An overhead cable feeds a walking robot, and the robot may end up hanging from it: 37 N. The cable's conduit is held in a split block. The rear half is fixed to the robot; you design the loose front half.

Use the cable's axis as x = y = 0, forward negative, and the flat cover below as z = 0.

The rear half is 50 mm wide and 19 mm high, and its joint face is at y = 0.3. It has M2.5 threads at x = ±16.5, z = 10.5, which should be engaged for 7.7 mm. The screws are 16 mm long, with captive washers 6 mm across and 0.5 mm thick.

The conduit enters from above and ends at z = 13. It is corrugated: 13 mm over the ribs, 11.2 mm in the grooves, 3 mm pitch. Its ribs are 1.8 mm wide at the foot, which leaves grooves of 1.2 mm, and it is cut off just under a rib. An 8 mm jacketed cable continues downward and should not slip. Whoever fits it must see that the ribs are seated. Ten a year.

To show the conduit's ribs, the cap is clear acrylic. Ten a year suit milling from cast block, in three set-ups. Milling leaves acrylic matt, so the front face and the conduit's half-round seat are then polished by hand.

It matches the rear half at 50 × 19 mm and is 12.7 mm deep. Its joint face is at y = −0.3, so a 0.6 mm gap stays open and the screws close on the cable, not on the block. The lower bore is 7.6 mm and squeezes the 8 mm jacket by 0.4.

Above, two ribs of 11.4 mm bore and 1 mm height stand in the conduit's grooves, with a 13 mm recess for a crest under each. Round the whole clamp they offer about 61 mm², so 37 N gives 0.6 MPa.

The screw heads sink into 6.5 mm recesses, 5.5 mm deep. That leaves 7.2 mm under the washers and gives the 7.7 mm of engagement. At 0.06 N m a washer presses with about 5.5 MPa, which acrylic bears.

The part in build123d (millimetres):

```python
"""Clamp cap."""

from build123d import *

CLEAR = {1.6: 1.8, 2: 2.4, 2.5: 2.9, 3: 3.4}  # clearance holes
CONDUIT_D = 13
TETHER_D = 8
RIB_PITCH = 3
CLAMP_W, CLAMP_H, CLAMP_BACK = 50, 19, {-1: 13, 1: 20.5}  # the outer faces of cap and base count from the tether's axis
CLAMP_GAP = 0.6
CLAMP_SCREW = (16.5, 10.5)
CLAMP_RECESS = (6.5, 5.5)
CLAMP_RIBS = 2
CLAMP_RIB = 1
CLAMP_RIB_D = 11.4
CLAMP_SOCKET = CLAMP_RIBS * RIB_PITCH
Y = Vector(0, 1, 0)
Z = Vector(0, 0, 1)
SIDES = (-1, 1)
ON_BASE = (Align.CENTER, Align.CENTER, Align.MIN)


def drill(points, axis, d, depth):
    """Holes that reach depth each way from the points."""
    with Locations(*[Plane(p, z_dir=axis) for p in points]):
        Hole(d / 2, depth)


CLAMP_BORES = (CONDUIT_D, TETHER_D - 0.4)  # the conduit's crests lie in grooves, and the cable is squeezed
CLAMP_GROOVES = [CLAMP_H - (k + 1) * RIB_PITCH for k in range(CLAMP_RIBS)]  # their floors


def clamp_half(side):
    """Half of the block about the tether's axis, standing on z = 0."""
    depth = CLAMP_BACK[side] - CLAMP_GAP / 2
    with Locations((0, side * (CLAMP_GAP + depth) / 2, 0)):
        Box(CLAMP_W, depth, CLAMP_H, align=ON_BASE)
    drill([(0, 0, CLAMP_H)], Z, CLAMP_RIB_D, CLAMP_SOCKET)
    with Locations(*[(0, 0, z) for z in CLAMP_GROOVES]):
        Cylinder(CLAMP_BORES[0] / 2, RIB_PITCH - CLAMP_RIB, align=ON_BASE, mode=Mode.SUBTRACT)
    drill([(0, 0, 0)], Z, CLAMP_BORES[1], CLAMP_H)


with BuildPart() as block:
    clamp_half(-1)
    heads = [(s * CLAMP_SCREW[0], -CLAMP_BACK[-1], CLAMP_SCREW[1]) for s in SIDES]
    drill(heads, Y, CLEAR[2.5], CLAMP_BACK[-1])
    drill(heads, Y, *CLAMP_RECESS)

result = block.part
```
